Two lower wing films of a small flapping aircraft must be hinged to its fuselage, one on each side. The fuselage here is a bar 1.5 mm square and 27.8 mm long, and its axis is the datum; the wings also swing about this axis, from 29° below level to 29° above, 30 times a second. The films are 0.023 mm thick, with adhesive on their undersides, and their root edges lie 1.4 mm from the axis. Hangers below the bar start 0.6 mm under the axis. Each wing carries an air load of 34 mN, most of it taken by its spar. A flight lasts 6 minutes, in dry indoor air. Production is 20 aircraft a year, with one such hinge piece on each.

Pinned hinges would add mass and friction along both roots, so one strip of thin adhesive PET tape serves both sides and its folds are the hinges.

The strip lies over the top of the bar, runs down both sides and turns outward close to the height of the axis. Each fold is then only about 0.8 mm from the line the wing swings about, so the film is hardly pulled as it moves. It also stays above the hangers.

The flaps reach 3.5 mm from the axis, which gives 2.1 mm of overlap under each film. The strip's sticky side faces the bar and so faces down on the flaps; the films hold to them by their own adhesive. Once the films are on and the hangers are glued to the bar, the wings are raised and the flaps' undersides are dusted with talc, so that they don't stick to the hangers or pick up dirt. Any earlier, the talc would get onto the bar and weaken the hangers' glue. The strip is 16 mm long and 0.03 mm thick with its adhesive, thin enough to fold easily. It is cut on its liner and creased before it is stuck on, so that the folds fall in the right place.

A flight bends each fold 30 × 360 = 10,800 times. Its life has to be tested.

CAD program (CadQuery, mm):

```python
"""Lower root tape."""

import math
import cadquery as cq

AXIS_Z = 26.5
MODULE = 0.3  # the finest hob; 8 and 40 teeth keep the ratio, wheel size and centres of 12 and 60 at module 0.2
PINION_TEETH = 8
WHEEL_TEETH = 40
CENTRES = MODULE * (PINION_TEETH + WHEEL_TEETH) / 2
MOTOR_DEPTH = 4
IDLER_DEPTH = MOTOR_DEPTH + CENTRES
CRANK_DEPTH = IDLER_DEPTH + CENTRES
THROW = 4.5
THROW_OFFSET = 60  # each link leans half of this at its dead points, so that the rockers mirror each other within 3 degrees
CRANK_POSE = 27  # the rear pin, from the top toward the left
REAR_LINK_X = 0.8
FRONT_LINK_X = 3.3
LINK_L = 15  # set by the rod, which bottoms in both ends
VEE = 120
ARM_L = 9.5
ARM_DROOP = 36.5  # below the lower spar
FILM_T = 0.023  # a stock gauge
TAPE_L = 16
TAPE_REACH = 3.5
TAPE_T = 0.03  # thin PET tape with its adhesive
FOLD_R = TAPE_T
JOINER_W = 1.5


def sin(degrees):
    return math.sin(math.radians(degrees))


def cos(degrees):
    return math.cos(math.radians(degrees))


def polar(r, degrees):
    return r * cos(degrees), r * sin(degrees)


def tape_corners(upper):
    """From the right wing across the bar to the left one, with the flaps under the films. The lower tape, drawn here, is folded down the bar's sides; a second one, for the upper wings, lies on it."""
    skin, halves = (JOINER_W + TAPE_T) / 2, []
    for side in (-1, 1):
        rise = wing_rise(-side if upper else side, side)
        tip = cq.Vector(*polar(TAPE_REACH, rise)) + cq.Vector(*polar((FILM_T + TAPE_T) / 2, rise - 90))
        back = (tip.y - skin - TAPE_T) / sin(rise) if upper else (tip.x - skin) / cos(rise)
        corners = [tip, tip - cq.Vector(*polar(back, rise))] + [cq.Vector(skin, skin)] * (not upper)
        halves += [(side * c.x, c.y) for c in corners[::-side]]
    return halves


LINK_X = {-1: REAR_LINK_X, 1: FRONT_LINK_X}


def crank_pin(side):
    angle = CRANK_POSE + (THROW_OFFSET if side > 0 else 0)
    return cq.Vector(LINK_X[side], THROW * sin(angle), AXIS_Z - CRANK_DEPTH + THROW * cos(angle))


def arm_rise(side):
    """The arm's angle above the horizontal, from the triangle of pivot, crank pin and arm pin."""
    out, down = side * crank_pin(side).y, AXIS_Z - crank_pin(side).z
    reach = math.hypot(out, down)
    return math.degrees(math.atan2(out, down) + math.acos((reach**2 + ARM_L**2 - LINK_L**2) / (2 * reach * ARM_L))) - 90


def wing_rise(rocker, side):
    """The angle above the horizontal of the wing that this rocker carries on that side."""
    lower = arm_rise(rocker) + ARM_DROOP
    return lower if side == rocker else 180 - VEE - lower


def tape_face(corners, distance):
    """The corners of the line at this distance to the left of the tape's middle line."""
    points = [cq.Vector(x, y) for x, y in corners]
    runs = [(b - a).normalized() for a, b in zip(points, points[1:])]
    normals = [cq.Vector(-r.y, r.x) for r in runs]
    shifted = [
        p + (m + n) * (distance / (1 + m.dot(n)))
        for p, m, n in zip(points, normals[:1] + normals, normals + normals[-1:])
    ]
    return [(p.x, p.y) for p in shifted]


def fold(body, points, radius):
    """Round the edges that run along the tape through these points of its profile."""
    edges = [
        body.edges(cq.selectors.NearestToPointSelector((x, -width / 2, z))).val()
        for x, z in points
    ]
    return body.newObject(edges).fillet(radius)


corners = tape_corners(False)
width = TAPE_L

top = tape_face(corners, TAPE_T / 2)
bottom = tape_face(corners, -TAPE_T / 2)

strip = cq.Workplane("XZ").polyline(top + bottom[::-1]).close().extrude(width)
strip = fold(strip, [top[1], bottom[2], bottom[3], top[4]], FOLD_R)  # insides of the folds
strip = fold(strip, [bottom[1], top[2], top[3], bottom[4]], FOLD_R + TAPE_T)  # outsides

result = strip
```
